This shaft carries a rover's tail wheel at one end and its chain sprocket at the other. Distances run outward from the inner face of the inner bearing.

- Two bearings, 15 × 32 × 9 mm, at 0 to 9 and 21 to 30 mm. They are pressed on from the outer end.
- A wheel hub with a 15 mm bore, at 42 to 66 mm, with a 5 × 5 × 16 mm key in its middle. Loose spacers fill the gaps. One M5 screw and a washer at the outer end clamp hub, spacers and inner rings together.
- A sprocket with an 8 mm bore and a flat at 7 mm, its hub at −37.9 to −23.9 mm, the chain at −36.5 mm.
- Inboard of the bearings the shaft passes a 27 mm bore down to −11.5 mm, then a 24 mm one down to −17.4 mm.

It transmits 5 N m, and the chain pulls with 224 N. It works in grit and splashing water. Make four a year.

The ends are open to water and the sprocket's seat is thin, so I choose 420 stainless, turned, then milled for the flat and the keyway.

The weak spot is the root of the 8 mm stub. Taken as a 7 mm round to allow for the flat, it sees 74 MPa in torsion from 5 N m and about 84 MPa in bending from the chain, 12.6 mm away. Together that is some 150 MPa, which the steel carries even unhardened.

Behind the stub the shaft grows to a 14 mm neck, whose shoulder locates the sprocket. A 20 mm collar, 4 mm long, stops the inner bearing and passes the 27 mm bore.

The bearing seats are 15.005 mm for a light press. Beyond them the shaft drops to 14.97 mm, so bearings and hub slide over the outer part. The keyway is 3 mm deep. The shaft ends 0.5 mm inside the hub, so the end screw's washer clamps the stack and not the shaft.

The model, in build123d:

```python
"""Chain axle."""

import math
from functools import cache
from build123d import *

PITCH = {3: 0.5, 4: 0.7, 5: 0.8, 6: 1}
SHAFT_D = 8
SHAFT_FLAT = 7
SHOULDER_X = 174.5
BEARING_BORE = 15
BEARING_W = 9
SPACER_L = 12
AXLE_SEAT = 15.005
CLIP_X = SHOULDER_X + 2 * BEARING_W + SPACER_L
HUB_X = CLIP_X + SPACER_L
HUB_L = 24
AXLE_HEAD_D = 20
AXLE_END_X = HUB_X + HUB_L - 0.5
AXLE_TAP = (12, 15)
KEY_W = 5
KEY_L = 16
KEY_DEPTH = 3
KEY_X = HUB_X + HUB_L / 2
CHAIN_X = 138
SPROCKET_T = 2.8
SPROCKET_L = 14
STUB_X, NECK_D, COLLAR_L = CHAIN_X - SPROCKET_T / 2, 14, 4
UP = (Align.CENTER, Align.CENTER, Align.MIN)
CUT = Mode.SUBTRACT


def chamfered(profile):
    """A turned outline of (diameter, z) or (diameter, z, chamfer) corners as (radius, z) points."""
    points, out = [Vector(c[0] / 2, c[1]) for c in profile], []
    for k, (corner, p) in enumerate(zip(profile, points)):
        neighbours = points[k - 1], points[(k + 1) % len(points)]
        out += [p + (q - p).normalized() * corner[2] for q in neighbours] if len(corner) > 2 else [p]
    return [(p.X, p.Y) for p in out]


def half_section(profile):
    with BuildSketch(Plane.XZ) as section:
        with BuildLine():
            Polyline(chamfered(profile), close=True)
        make_face()
    return section.sketch


def point_of(d):
    """The length of a twist drill's point."""
    return d / 2 / math.tan(math.radians(59))


@cache
def tapped(d, thread, depth):
    """A blind tapped hole that runs down from z = 0."""
    core = d - PITCH[d]
    with BuildPart() as hole:
        revolve(half_section([(0, 0), (d, 0), (d, -thread), (core, -thread), (core, -depth), (0, -depth - point_of(core))]), Axis.Z)
    return hole.part


AXLE_L = AXLE_END_X - SHOULDER_X
AXLE_OUTSIDE = [(AXLE_HEAD_D, 0), (AXLE_SEAT, 0), (AXLE_SEAT, CLIP_X - SHOULDER_X + 1), (BEARING_BORE - 0.03, CLIP_X - SHOULDER_X + 2), (BEARING_BORE - 0.03, AXLE_L, 0.8)]
STUB_SHOULDER = STUB_X + SPROCKET_L - SHOULDER_X
CHAIN_AXLE_END = [(SHAFT_D - 0.02, STUB_X - SHOULDER_X, 0.5), (SHAFT_D - 0.02, STUB_SHOULDER), (NECK_D, STUB_SHOULDER, 0.5), (NECK_D, -COLLAR_L), (AXLE_HEAD_D, -COLLAR_L, 0.5)]


def axle_blank(inner_end):
    with BuildPart() as axle:
        revolve(half_section([(0, inner_end[0][1]), *inner_end, *AXLE_OUTSIDE, (0, AXLE_L)]), Axis.Z)
        with Locations((0, 0, AXLE_L)):
            add(tapped(5, *AXLE_TAP), mode=CUT)
        with BuildSketch(Plane.YZ.offset(BEARING_BORE / 2 - KEY_DEPTH)):
            with Locations((0, KEY_X - SHOULDER_X)):
                SlotOverall(KEY_L, KEY_W, rotation=90)
        extrude(amount=KEY_W, mode=CUT)
    return axle.part


with BuildPart() as axle:
    add(axle_blank(CHAIN_AXLE_END))
    with Locations((SHAFT_FLAT, 0, STUB_X - SHOULDER_X)):
        Box(SHAFT_D, SHAFT_D, SPROCKET_L, align=UP, mode=CUT)

result = axle.part
```
